Make the roof of a microwave oven's cavity, 200,000 a year. It closes the space between side walls 147 mm either side of the cavity's middle and front and back plates 155.5 mm from it, and is joined to all four; the outer case leaves 36 mm above it. Up to 8 litres a second of moist air must leave through it, while 2450 MHz waves (122 mm long) must stay in. On the right-hand side, 6.5 mm above the roof's inner face, 4.2 mm tapping screws for an air duct come through the wall 78.3 and 44.3 mm in front of the middle, and an M4 screw into the tapped bracket of a thermal cut-out 65.7 mm behind it. The cut-out, 16 mm across, must lie on the roof's sheet 126 mm to the right of the middle to feel its heat.

Air has to pass and waves must not, so the roof has many small holes: 520 of 4 mm, tiny against the 122 mm wavelength. Together they open about 65 cm², so 8 litres a second leave at only 1.2 m/s.

The sheet is 0.6 mm DC01, painted after welding. A panel this thin and wide is floppy when flat, so a field of 248 x 184 mm is pressed 10 mm upward, with sides at about 21 degrees and 4 mm radii that draw easily. One group of holes lies on the flat of this field, the other behind it. They are punched in the flat blank.

Flanges 12 mm high turn up all round for the welds. The right one also takes the side screws: 3.2 mm pilot holes for the duct and a 4.6 mm clearance hole for the cut-out, pierced after drawing. The cut-out's place beside the raised field has no holes.

CAD program (CadQuery, mm):

```python
"""Cavity roof."""

from math import dist, radians, sin
import cadquery as cq

THIN = 0.6
THICK = 0.8
LAP = 12
CAVITY_W = 294
CAVITY_D = 311
ROOF_Z = 212
WALL_X = CAVITY_W / 2
MID_Y = THICK + CAVITY_D / 2
DRAW_R, CORNER_R = 2, 5
VAULT_X, VAULT_Y, VAULT_H, VAULT_RIM, VAULT_FLAT = -6, 150, 10, (248, 184, 20), (196, 132, 10)
PLAIN_SPOT, PLAIN_D = (-62, -30), 40  # left without holes in the roof's field
VENT_D, VENT_PITCH = 4, 7.5
STRIP_Z = 218.5  # screws in the wall's rim above the roof
DUCT_SCREWS, CUTOUT_Y = [(78, STRIP_Z), (112, STRIP_Z)], 222
CLEAR = 4.6
PILOT = 3.2


def field(u0, u1, v0, v1, pitch):
    """Staggered rows of perforations."""
    rise = pitch * sin(radians(60))
    return [(u0 + (i + row % 2 / 2) * pitch, v0 + row * rise) for row in range(int((v1 - v0) / rise) + 1) for i in range(int((u1 - u0) / pitch + 1 - row % 2 / 2))]


def rounded(w, h, r):
    return cq.Sketch().rect(w, h).vertices().fillet(r).reset()


def recess(centre, z, rim, flat, depth):
    """Lofts a pressed recess from its rim to its flat."""
    return (
        cq.Workplane("XY", origin=(*centre, z))
        .placeSketch(rounded(*rim), rounded(*flat).moved(cq.Location(cq.Vector(0, 0, depth))))
        .loft(ruled=True)
    )


def tray_form(grow, height):
    inset = THIN - grow
    return (
        cq.Workplane("XY", origin=(0, 0, inset))
        .rect(CAVITY_W - 2 * inset, CAVITY_D - 2 * inset)
        .extrude(height)
        .edges("|Z")
        .fillet(CORNER_R + grow)
        .faces("<Z")
        .edges()
        .fillet(DRAW_R + grow)
    )


def roof_form(grow, height):
    z = THIN - grow
    x, y = WALL_X - LAP, MID_Y - LAP
    return (
        tray_form(grow, height)
        .cut(recess((VAULT_X, VAULT_Y - MID_Y), z, VAULT_RIM, VAULT_FLAT, VAULT_H))
        # the level edges of the vault, at its rim and its flat
        .edges(cq.selectors.BoxSelector((-x, -y, z - 1), (x, y, z + VAULT_H + 1)))
        .filter(lambda e: e.BoundingBox().zlen < 1)
        .fillet(2 * DRAW_R)
    )


VAULT_VENTS = [p for p in field(-96, 66, -60, 50, VENT_PITCH) if dist(p, PLAIN_SPOT) > PLAIN_D / 2]
REAR_VENTS = field(-132, 80, 104, 138, VENT_PITCH)
ROOF_HOLES = [(y - MID_Y, STRIP_Z - ROOF_Z, PILOT) for y, _ in DUCT_SCREWS] + [(CUTOUT_Y - MID_Y, STRIP_Z - ROOF_Z, CLEAR)]

roof = roof_form(THIN, LAP).cut(roof_form(0, 2 * LAP))
for y, z, d in ROOF_HOLES:
    roof = roof.cut(cq.Workplane("YZ", origin=(WALL_X, 0, 0)).center(y, z).circle(d / 2).extrude(-1))
roof = roof.cut(cq.Workplane("XY").pushPoints(VAULT_VENTS + REAR_VENTS).circle(VENT_D / 2).extrude(LAP))

result = roof
```
